When a robot's first arm runs away, this piece on its pedestal has to stop it. Measured from the arm's axis, the pedestal offers an M8 thread at 82 mm and two 10 mm pins, standing 10 mm high, at 79 mm radius and 33° to either side; a round deck of 128 mm diameter rises inside them. The arm passes 14 mm above the mounting face. Under it travels a buffer with two round ends of 19.5 mm radius, centred 115 mm out and 23.6 mm to either side of the buffer's middle. It must first touch when its middle is 31.5° from the block's centreline, from either side, and then crushes for up to 11° with at most 11 kN. Inward the buffer sweeps to 95.5 mm radius. A hexagonal fitting, 41.6 mm over its corners, stands 141 mm out on the centreline. We need 1,000 a year.

The outline does all the work here, so I laser-cut it from 12 mm C45, which leaves 2 mm under the arm. The pin holes are reamed, and the block is blackened.

The foot is a curved band 25 mm wide. It clears the deck by 2.5 mm and ends at 91.5 mm radius, inside the buffer's sweep. From it a dovetail reaches out to meet the buffer. Its flanks stand at 26° to the centreline, so they lie parallel to the buffer's middle halfway through the crush (31.5 - 11/2). A 43 mm notch in the end clears the fitting's corners.

At the dovetail's root, 33.5 mm wide, 11 kN acts on a 34.5 mm lever: 380 N m over 12 x 33.5²/6 = 2,240 mm³ gives 170 MPa, about half of C45's yield. The pins take the sideways load, at up to 11 kN / (10 x 10) = 110 MPa in the block. The M8 screw only holds it down, with its head sunk 8.2 mm.

The model, in build123d:

```python
"""Stop block."""

import math
from typing import NamedTuple
from build123d import *

DOWN = (0, 0, -1)
PITCH = {3: 0.5, 4: 0.7, 5: 0.8, 6: 1, 8: 1.25, 10: 1.5, 12: 1.75, 16: 2}  # ISO metric coarse
CLEAR = {3: 3.4, 4: 4.5, 5: 5.5, 6: 6.6, 8: 9, 10: 11}  # ISO 273 medium
TAP_RUN_OUT = 3  # pitches drilled beyond a blind thread
REAM_RUN_OUT = 1  # drilled beyond a blind reamed hole
DRILL_POINT = math.tan(math.radians(31))  # length of a 118 degree point for each mm of radius
SLIP = 0.02  # a dowel's hole is F7 in the part that comes off it


class Drilling(NamedTuple):
    """A hole from its mouth. kind: plain, tap or ream. sink: (d, depth) of a counterbore, or (d,) of a countersink."""
    at: tuple
    d: float
    depth: float
    kind: str = "plain"
    along: tuple = DOWN
    blind: bool = False
    sink: tuple = ()


def pattern(points, *sizes, **options):
    return [Drilling(tuple(p), *sizes, **options) for p in points]


def polar(r, angle, z, x=0):
    return (x + r * math.cos(math.radians(angle)), r * math.sin(math.radians(angle)), z)


def both(size, middle=0):
    return (middle - size, middle + size)


J1_RANGE = 148
OVERRUN = 0.5
RING_D = 35
RING_PLAY = 0.1
STOP_LUG_W = 12  # the arm's lug, which stands inside the buffer between two steel rings
BUFFER_WALL = 2
RING_Y = (STOP_LUG_W + RING_D) / 2 + RING_PLAY
STOP_T, ANVIL_R = 12, 3


class Stop(NamedTuple):
    """x: from the joint's axis to the lug. meets: the joint's angle at the first touch. crush: the degrees that a runaway goes on."""
    x: float
    meets: float
    crush: float
    flank: float


J1_STOP = Stop(115, J1_RANGE + OVERRUN, 11, flank=26)
STOP_X, STOP_FOOT_W, STOP_FOOT_ANGLE, STOP_NOTCH_D = 79, 25, 42, 43  # the stop block's foot curves round the deck
STOP_DOWEL_D = 10
STOP_DOWEL_ANGLES = both(33)
STOP_SCREW_X = 82  # over the pedestal's M8 thread
STOP_SCREW_HOLE = pattern([(STOP_SCREW_X, 0, STOP_T)], CLEAR[8], STOP_T, sink=(14, 8.2))
STOP_DOWEL_HOLES = pattern([polar(STOP_X, a, STOP_T) for a in STOP_DOWEL_ANGLES], STOP_DOWEL_D + SLIP, STOP_T, "ream")
CONDUIT_X = -141


def core_size(hole):
    """The drill for a hole: a tap's core size, a reamer's size less its stock."""
    if hole.kind == "ream":
        return round(hole.d) - (0.1 if hole.d < 13 else 0.25)
    return round(hole.d - PITCH[hole.d] if hole.kind == "tap" else hole.d, 2)


def drill_depth(hole):
    """How deep the drill's full diameter goes."""
    if not hole.blind:
        return hole.depth + 1
    return hole.depth + (TAP_RUN_OUT * PITCH[hole.d] if hole.kind == "tap" else REAM_RUN_OUT if hole.kind == "ream" else 0)


def drill(*patterns):
    """Cuts holes into the part that is being built. Threads are plain, at their major diameter."""
    cutters = []
    for hole in (hole for holes in patterns for hole in holes):
        r = hole.d / 2
        mouth = [(r, 0)]
        if len(hole.sink) == 2:
            mouth = [(hole.sink[0] / 2, 0), (hole.sink[0] / 2, hole.sink[1]), (r, hole.sink[1])]
        elif hole.sink:
            mouth = [(hole.sink[0] / 2, 0), (r, hole.sink[0] / 2 - r)]
        end = [(r, hole.depth), (0, hole.depth + r * DRILL_POINT * hole.blind)]
        if hole.blind and hole.kind != "plain":
            core, deep = core_size(hole) / 2, drill_depth(hole)
            end = [(r, hole.depth), (core, hole.depth), (core, deep), (0, deep + core * DRILL_POINT)]
        cutters.append(Plane(hole.at, z_dir=hole.along) * turned([(0, -0.3), (mouth[0][0], -0.3), *mouth, *end]))
    add(cutters, mode=Mode.SUBTRACT)


def turned(profile):
    """The solid that a closed outline (radius, z) sweeps about Z."""
    return Solid.revolve(Face(Wire.make_polygon([(r, 0, z) for r, z in profile])), 360, Axis.Z)


def anvil(stop, start):
    """The corners of a dovetail on +x of a joint's axis. Halfway through a crush, its flank lies parallel to the lug's."""
    turn = 180 - stop.meets
    slope = turn - stop.crush / 2
    centre = Vector(stop.x, -RING_Y).rotate(Axis.Z, turn)
    neck, tip = [centre + Vector(along, -RING_D / 2 - BUFFER_WALL).rotate(Axis.Z, slope) for along in both(stop.flank / 2)]
    half = [(start, neck.Y), (neck.X, neck.Y), (tip.X, tip.Y)]
    return [(x, -y) for x, y in half] + half[::-1]


with BuildPart() as stop:
    with BuildSketch() as outline:
        with BuildLine():
            inner, outer = [CenterArc((0, 0), r, -STOP_FOOT_ANGLE, 2 * STOP_FOOT_ANGLE) for r in both(STOP_FOOT_W / 2, STOP_X)]
            for end in (0, 1):
                Line(inner @ end, outer @ end)
        make_face()
        Polygon(*anvil(J1_STOP, STOP_X), align=None)
        with Locations((-CONDUIT_X, 0)):
            Circle(STOP_NOTCH_D / 2, mode=Mode.SUBTRACT)
        fillet(outline.vertices(), ANVIL_R)
    extrude(amount=STOP_T)
    drill(STOP_SCREW_HOLE, STOP_DOWEL_HOLES)

result = stop.part
```
